Each powered finger of a prosthetic hand hooks into a flat seat on a printed nylon frame and is locked from outside. This part is that seat; 500 are needed a year.

Datum: centre line of the seat, y toward the back of the hand, z = 0 on the frame.
- Frame: M2.5 threaded inserts at y = -8.25 and y = 10. Screw heads may not stand above the seat.
- Finger: a claw 8 mm long (along y) and 5 mm wide, with 1 mm corner radii, drops in centred on y = 2, then slides 2.2 mm toward -y. Its hook leaves a gap of 2.6 mm for the seat.
- An M3 screw at y = 18 locks the finger. It reaches 2.5 mm below the finger's foot, and there is no room for a nut.
- The finger's foot ends at y = 21. A cover's skirts stand 12.4 mm apart.
- With a 20 kg bag the hook pulls 410 N off the frame, at y = -3.1.
- Sweat.

A flat part with one rectangular opening suits laser cutting. Stainless 304 stands the sweat, and 2.5 mm of it fills the hook's gap with 0.1 mm of play.

The opening is 5.15 × 8.15 mm, centred on y = 2. After the slide the hook lies 2.1 mm under its front edge. The outline is 12 mm wide, to pass between the skirts, and runs from y = -12.5 to 21.5, so it supports the finger's foot over its whole length.

Both frame screws are countersunk, 5.6 mm across, and lie below the foot. The M3 thread is tapped in the plate itself, which gives 2.5 mm of engagement.

The bag sets the limit. Between screws 18.25 mm apart, 410 N at y = -3.1 bends the plate by about 1,400 N mm at the opening's front edge. Only 6.85 mm of width is left there, so the stress is about 200 MPa, near the yield of soft 304. A load test must confirm it.

CAD program (CadQuery, mm):

```python
"""Finger plate."""

import cadquery as cq

BLOCK_FRONT = -7
BLOCK_REAR = 14
TENON_L = 8
TENON_W = 5
TENON_Y = (BLOCK_FRONT + BLOCK_REAR) / 2
TAIL_SCREW_Y = 21.5
PLATE_L, PLATE_W, PLATE_T, PLATE_R, PLATE_PITCH, PLATE_PLAY, PLATE_HOLE_D, PLATE_SINK_D = 25, 12, 2.5, 4, 16.5, 0.15, 2.7, 5.6
FINGER_PLATE, FINGER_PLATE_SCREWS, MORTISE_Y = (-PLATE_L / 2, 21.5), (-PLATE_PITCH / 2, 10), 2  # along the seat


def make_finger_plate():
    rear, front = FINGER_PLATE
    return (
        cq.Workplane("XY")
        .center(0, (rear + front) / 2)
        .rect(PLATE_W, front - rear)
        .extrude(PLATE_T)
        .edges("|Z")
        .fillet(PLATE_R)
        .faces(">Z")
        .workplane(origin=(0, 0, PLATE_T))
        .moveTo(0, MORTISE_Y)
        .rect(TENON_W + PLATE_PLAY, TENON_L + PLATE_PLAY)
        .cutThruAll()
        .pushPoints([(0, y) for y in FINGER_PLATE_SCREWS])
        .cskHole(PLATE_HOLE_D, PLATE_SINK_D, 90)
        .pushPoints([(0, TAIL_SCREW_Y - TENON_Y)])
        .hole(3)
    )


result = make_finger_plate()
```
